Each of a machine's six belt axes has an idler that must shift to tension the belt. This plate carries the idler's pin. 1,800 a year.

Datum: the pin's axis at its working place, on the face where the plate lies against an 8 mm wall; the motor is toward -x. The pin has a steel stub, 6.03 across and 9 long, to be pressed in from the wall's side. The belt pulls it toward -x, 19.5 above the datum face: 76 N at rest, 400 N if a slide jams.

The plate must shift from -7 to +2 and then be locked. On four axes the fitter reaches it only from its own side; there the wall has two M4 threads at x = -8, 15 to each side of the centre line. On the other two he works only from beyond the wall, through a slot 4.5 wide on the centre line, from x = -38 to -14. A jack screw pushes on the edge toward the motor; its block begins at x = -42.

One plate has to serve both ways of access, so it has two sets of fixings. Two slots, 30 apart, take M4 screws from the plate's own side. Each is 4.5 wide and 13.5 long, for 9 mm of travel. Two M4 threads on the centre line, 18 and 29 from the pin, take screws that come through the wall's slot.

It is milled from 6061-T6 plate, 44 x 42 and 10 thick. That depth holds the whole 9 mm stub. In a jam, 400 N at 19.5 presses on the hole's edge with 400 / 54 + 6 x 400 x 24 / (6 x 81) = 126 MPa, under half the alloy's yield.

Two M4 screws at 2.5 kN each hold 750 N by friction at 0.15, so a jam doesn't shift the plate. Its edge toward the motor lies at -35, so it can back off 7 before it meets the jack's block.

The model, in build123d:

```python
"""Tensioner."""

import math
from build123d import *

DECK_T = 8
TENSIONER_X, TENSIONER_HALF, TENSIONER_T, TENSION_TRAVEL = (-35, 9), 21, 10, (-7, 2)  # backed off, the belt goes over the flanges
TENSION_SLOT_AT, TENSION_TAP_XS = (-8, 15), (-29, -18)  # the slots are for locking from the plate's own side, the threads for locking from beyond the wall
TENSION_MID, TENSION_RUN = sum(TENSION_TRAVEL) / 2, TENSION_TRAVEL[1] - TENSION_TRAVEL[0]
PIN_STUB = 6
PITCH = {3: 0.5, 4: 0.7, 5: 0.8, 6: 1, 8: 1.25}
CLEAR = {3: 3.4, 4: 4.5, 5: 5.5, 6: 6.6, 8: 9}
COUNTERBORE = {3: 6.2, 4: 8, 5: 9.5, 6: 11, 8: 14}
WASHERS = {3: (3.2, 7, 0.5), 4: (4.3, 9, 0.8), 5: (5.3, 10, 1)}  # ISO 7089
DOWN = (0, 0, -1)
ON_BASE, CUT = (Align.CENTER, Align.CENTER, Align.MIN), Mode.SUBTRACT


def facing(origin, z):
    return Plane(origin=origin, z_dir=z).location


def both(size):
    return (-size, size)


def rod(d, z, mode=Mode.ADD):
    """A cylinder between these heights, in the part being built."""
    with Locations((0, 0, min(z))):
        Cylinder(d / 2, abs(z[1] - z[0]), align=ON_BASE, mode=mode)


def patch(u, v, mode=Mode.ADD):
    """A rectangle between these limits, in the sketch being drawn."""
    with Locations((sum(u) / 2, sum(v) / 2)):
        Rectangle(abs(u[1] - u[0]), abs(v[1] - v[0]), mode=mode)


class Screws:
    """A pattern of like screws: heads on `seats`, shanks along `way`, `grip` to where the thread begins.

    The pieces that they join cut their holes from it, and the assembly takes the screws' places from it.
    """

    def __init__(self, head, d, length, grip, way, seats, washer=False):
        self.head, self.d, self.length, self.grip, self.washer = head, d, length, grip, washer
        self.spots = [(Vector(seat), Vector(way)) for seat in seats]
        self.name = f"Clinch stud M{d}x{length}" if head == "Stud" else f"{head} screw M{d}x{length}"

    def moved(self, spots):
        twin = Screws(self.head, self.d, self.length, self.grip, DOWN, [], self.washer)
        twin.spots = spots
        return twin

    def at(self, *frames):
        return self.moved([((f * Pos(seat)).position, (f * Pos(seat + way)).position - (f * Pos(seat)).position) for f in frames for seat, way in self.spots])

    def on(self, side):
        """The pattern as drawn for the right, or mirrored for the left."""
        return self.moved([(Vector(side * p.X, p.Y, p.Z), Vector(side * w.X, w.Y, w.Z)) for p, w in self.spots])

    def twice(self):
        return self.moved(self.on(-1).spots + self.spots)

    @property
    def places(self):
        return [facing(seat, -way) for seat, way in self.spots]

    @property
    def nuts(self):
        return [facing(seat + way * self.grip, way) for seat, way in self.spots]

    def clear(self, sink=0):
        """Clearance holes, counterbored `sink` deep, or countersunk for sunk heads."""
        with Locations(*self.places):
            rod(CLEAR[self.d], (-self.grip, 0), CUT)
            if sink:
                rod(COUNTERBORE[self.d], (0, sink), CUT)
            if self.head == "Sunk":
                rim, bore = 1.12 * self.d, CLEAR[self.d] / 2
                Cone(bore, rim, rim - bore, align=(Align.CENTER, Align.CENTER, Align.MAX), mode=CUT)

    def clinch(self, d, start, sheet):
        """Holes for clinch studs or nuts, in the sheet that begins `start` under the heads."""
        with Locations(*self.places):
            rod(d, (-start - sheet, -start), CUT)

    def tap(self, through=0):
        """Tapped holes through a wall of that thickness, or blind: 1.5 pitches past the tip, and drilled 2 pitches deeper."""
        pitch = PITCH[self.d]
        deep = through or math.ceil(2 * (self.length - self.grip + 1.5 * pitch)) / 2
        with Locations(*self.places):
            rod(self.d, (-self.grip - deep, -self.grip), CUT)
            if not through:
                rod(self.d - pitch, (-self.grip - deep - 2 * pitch, -self.grip - deep), CUT)


Y_TENSION_SCREWS = Screws("Cap", 4, 16, DECK_T + WASHERS[4][2], DOWN, [(x, 0, DECK_T + WASHERS[4][2]) for x in TENSION_TAP_XS], washer=True)

with BuildPart() as plate:
    with BuildSketch() as shape:
        patch(TENSIONER_X, both(TENSIONER_HALF))
        fillet(shape.vertices(), 3)
        Circle(PIN_STUB / 2, mode=CUT)
        with Locations(*[(TENSION_SLOT_AT[0] - TENSION_MID, y) for y in both(TENSION_SLOT_AT[1])]):
            SlotCenterToCenter(TENSION_RUN, CLEAR[4], mode=CUT)
    extrude(amount=-TENSIONER_T)
    Y_TENSION_SCREWS.tap(TENSIONER_T)

result = plate.part
```
